Round each wrist joint of our robot arm runs a gap with screw heads in it, covered by a soft rubber sealing ring. The rubber needs something firm behind it, or it can be pushed in against the screws. That backing is your part.

It stands on a flange face, z = 0. The screw heads reach 35.2 mm from the axis. The rubber ring has an inside groove from z 0 to 2.4 mm, 36.4 mm in radius when relaxed; above the groove its edge comes in to 36.1 mm.

The joint is already assembled when the part goes on, so it has to pass along a painted Ø77 housing, and come off the same way for repairs. There is grease nearby. 12,000 a year.

The part must be firm against rubber, yet open over a housing larger than itself. A thin slit ring does both. PTFE slides along the paint without scratching it and is untouched by grease. The ring is parted off from tube on a lathe and slit, which needs no mould.

Its outside radius is 36.7 mm, 0.3 mm more than the relaxed groove, so the rubber grips it all round. It is 2.4 mm high and fills the groove, and the rubber's edge keeps it from climbing out.

A 1 mm wall puts the inside at 35.7 mm, 0.5 mm clear of the screw heads. To pass the Ø77 housing the 1.5 mm slit must gape by another 2π × (38.5 − 35.7) = 18 mm. In so thin a wall that bends the material by only about 0.1%, and it closes again.

The model, in FreeCAD:

```python
"""Small slide ring."""

import FreeCAD as App
import Part
from FreeCAD import Vector

RING_STEP = 1.8
SLIDE_RING = 1
RING_SLIT = 1.5
RING_BEAD = 0.6
LIP_ROOM = 1.3

radius = 38.5
gap = 4.8
washer = 0.5

outer = radius - RING_STEP
height = gap - washer - LIP_ROOM - RING_BEAD

piece = Part.makeCylinder(outer, height)
piece = piece.cut(Part.makeCylinder(outer - SLIDE_RING, height))
piece = piece.cut(Part.makeBox(radius, RING_SLIT, height, Vector(0, -RING_SLIT / 2, 0)))

result = piece.removeSplitter()
Part.show(result)
```
